This is the upper member of a welded bed on which casting dies open and shut. Take the bed's centre as datum, x lengthways. Below stand two side plates with outer faces at y = ±260 and, against them, ribs that reach y = ±280; all are cut to suit your underside. Cross walls limit the length to x = ±610.

On top are welded two bars, 280 mm long and 60 wide, at y = ±190, which hold the bottom die, and four stands within y = ±230. An ejector cylinder hangs in the centre: body 90 mm square, flange 145 mm square resting on top, four M12 screws at ±58 mm both ways.

The cylinder presses down with 37 kN while the die pulls up on the two bars. Shutting the dies also puts 257 kN of tension along the bed. Ten a year; the bed can't be machined after welding.

One flat plate does all of it: 1,220 x 560 x 40 mm in weldable S355. It fills the length between the cross walls and covers sides and ribs, so its long joints are plain fillet welds.

The ejector sets the thickness. Half its force at a bar is 18.7 kN x 190 mm = 3.55 kN m. Counting only the 280 mm strip under the die, less the cylinder's opening, the modulus is 184 x 40² / 6 = 49,000 mm³, which gives 72 MPa. Tension along the bed adds little: 257 kN / (464 x 40) = 14 MPa.

The opening is 96 mm square with 10 mm corners, 3 mm clear of the cylinder all round. The four M12 threads go right through the plate. They are drilled in a jig before welding, and the outline is thermally cut.

The part in build123d (millimetres):

```python
"""Bed top."""

import math
from collections import namedtuple
from functools import cache
from build123d import *

BED_NOTCH = (610, 370)
THICK = 40
BED_TOP_W = 280
EJECTOR_RAM_BOLTS = 58
EJECTOR_RAM_BODY = 90
PITCH = {3: 0.5, 4: 0.7, 5: 0.8, 6: 1, 8: 1.25, 10: 1.5, 12: 1.75, 16: 2, 20: 2.5, 24: 3}
TAP_DRILL = {3: 2.5, 4: 3.3, 5: 4.2, 6: 5, 8: 6.8, 10: 8.5, 12: 10.2, 16: 14, 20: 17.5, 24: 21}
SINK_D = 27  # countersink for ISO 10642 M12
DOWN = (0, 0, -1)
CUT = Mode.SUBTRACT


def tan(a):
    return math.tan(math.radians(a))


def corners(x, y):
    return [(i * x, j * y) for i in (-1, 1) for j in (-1, 1)]


def level(points, z):
    return [(x, y, z) for x, y in points]


def facing(at, way):
    """A place whose z axis points that way."""
    return Plane(origin=at, z_dir=way).location


Drilled = namedtuple("Drilled", "kind d at along depth blind fine", defaults=(None,))  # kind: drill, sink, tap or ream; fine: a pitch


def holes(kind, d, mouths, depth, along=DOWN, blind=False):
    return [Drilled(kind, d, Vector(m), Vector(along), depth, blind) for m in mouths]


def pitch_of(hole):
    return hole.fine or PITCH[hole.d]


def core_of(hole):
    """Diameter of the drill, and how deep its full diameter goes."""
    if hole.kind == "tap":
        return math.floor(4 * (hole.d - hole.fine)) / 4 if hole.fine else TAP_DRILL[hole.d], hole.depth + 2 * pitch_of(hole)
    return (round(hole.d) - 0.5, hole.depth + 0.5) if hole.kind == "ream" else (hole.d, hole.depth)


def drill(*lists):
    for hole in (h for some in lists for h in some):
        r, (core, deep) = hole.d / 2, core_of(hole)
        mouth = [(SINK_D / 2, 0), (r, SINK_D / 2 - r)] if hole.kind == "sink" else [(r, 0)]
        floor = [(core / 2, hole.depth)] * (core < hole.d) + [(core / 2, deep)] * (deep > hole.depth) + [(0, deep + core / 2 / tan(59))]
        profile = [(0, 0), *mouth, (r, hole.depth), *(floor if hole.blind else [(0, hole.depth)])]
        with Locations(facing(hole.at, hole.along)):
            add(hole_shape(tuple(profile)), mode=CUT)


@cache
def hole_shape(profile):
    return Solid.revolve(Face(Wire.make_polygon([(r, 0, z) for r, z in profile])), 360, Axis.Z)


EJECTOR_RAM_SEAT = holes("tap", 12, level(corners(EJECTOR_RAM_BOLTS, EJECTOR_RAM_BOLTS), THICK), THICK)


@cache
def make_bed_top():
    with BuildPart() as top:
        with BuildSketch():
            Rectangle(2 * BED_NOTCH[0], 2 * BED_TOP_W)
            RectangleRounded(EJECTOR_RAM_BODY + 6, EJECTOR_RAM_BODY + 6, 10, mode=CUT)
        extrude(amount=THICK)
        drill(EJECTOR_RAM_SEAT)
    return top.part


result = make_bed_top()
```
